Where the harness enters a robot's elbow, the casting has an opening of 76 × 34 mm with rounded corners. Round it are four M4 threads at 88 × 46 mm. I need a closure for it.

Two conduits pass through, 20 mm and 16 mm in diameter. They flex at this point each time the elbow swings, over as much as 275°, and must neither chafe nor slide sideways. The harness is threaded before the conduits are sealed in, and split rubber grommets are available for any hole size. Chips and mist should stay out. There is no load beyond the tug of the conduits. We fit 3,000 a year.

Nothing here needs thickness, so a flat piece of 2 mm DC01 sheet is enough. It is laser-cut, deburred and powder-coated. At 100 × 58 mm it covers the opening by 12 mm on every side, with room for the four screws. Screwed down dry, it would let mist creep under it, so it is bedded in liquid gasket.

The conduits get holes of 27 and 22 mm. That leaves 3.5 mm and 3 mm of rubber round them, so no conduit touches a sheet edge as it bends. The grommets are split and close round the conduits after threading.

The holes sit at x = -18 and 20 on the centre line. Both stay inside the opening, with 13.5 mm of sheet between them for the grommets' lips.

CAD program (CadQuery, mm):

```python
"""Entry plate."""

import cadquery as cq

M4_CLEAR = 4.5
COVER_SHEET = 2
ENTRY_HOLES = ((-18, 27), (20, 22))

plate = (
    cq.Workplane("XY")
    .box(100, 58, COVER_SHEET, centered=(True, True, False))
    .edges("|Z")
    .fillet(6)
    .faces(">Z")
    .workplane(origin=(0, 0, 0))
    .rect(88, 46, forConstruction=True)
    .vertices()
    .hole(M4_CLEAR)
)

for x, d in ENTRY_HOLES:
    plate = plate.faces(">Z").workplane(origin=(0, 0, 0)).moveTo(x, 0).hole(d)

result = plate
```
